- Three of these hold a resolver's stator in its seat, and let it turn for alignment while they are loose.
- Datum: the carrier's rear face, and the motor's axis.
- Resolver: 37 mm outside. Its front land stands 0.2 mm out of the seat, or 0.08 to 0.32 mm with tolerances. Behind the land is a groove 3 mm wide, 33.5 mm at its floor.
- Carrier: M2.5 threads 22.5 mm from the axis, 120° apart, 6 mm deep and open to a winding, which no screw may reach.
- Surrounding housing: 60 mm bore.
- Only the resolver's small reaction torque and vibration; about 100 °C.
- 3,000 a year.

Because the land always stands proud, a flat washer-like disc can clamp it: one edge bears on the land, and the screw tips the far edge down on to the carrier. The tilt is only 0.5 to 1.9°. No step has to be machined to match the land's height.

A round disc also needs no orientation. It is turned from 303 stainless bar, parted off and tumbled.

At 11 mm across it reaches in to 17.0 mm from the axis. That covers 1.5 mm of the land and stays off the groove's floor at 16.75 mm. Outward it ends at 28 mm, inside the 30 mm wall.

The 2 mm thickness enters the 3 mm groove freely. With an 8 mm screw it leaves about 5.9 mm in the thread, so the tip stops short of the winding. The hole is 2.9 mm.

The model, in OpenSCAD:

```openscad
// Resolver clamp. One edge bears on the resolver's land; the screw tips the far edge down on to the carrier, by 0.5 to 1.9 degrees.
//
// z = 0 is the underside, which faces the carrier; the z axis is the screw's, 22.5 mm from the motor's axis.

$fn = 96;

CLEARANCE_HOLE = 2.9;  // M2.5
CLAMP_D = 11;
CLAMP_T = 2;
eps = 0.01;

module boss(diameter, z0, z1) {
    translate([0, 0, z0])
        cylinder(d = diameter, h = z1 - z0);
}

difference() {
    boss(CLAMP_D, 0, CLAMP_T);
    boss(CLEARANCE_HOLE, -eps, CLAMP_T + eps);
}
```
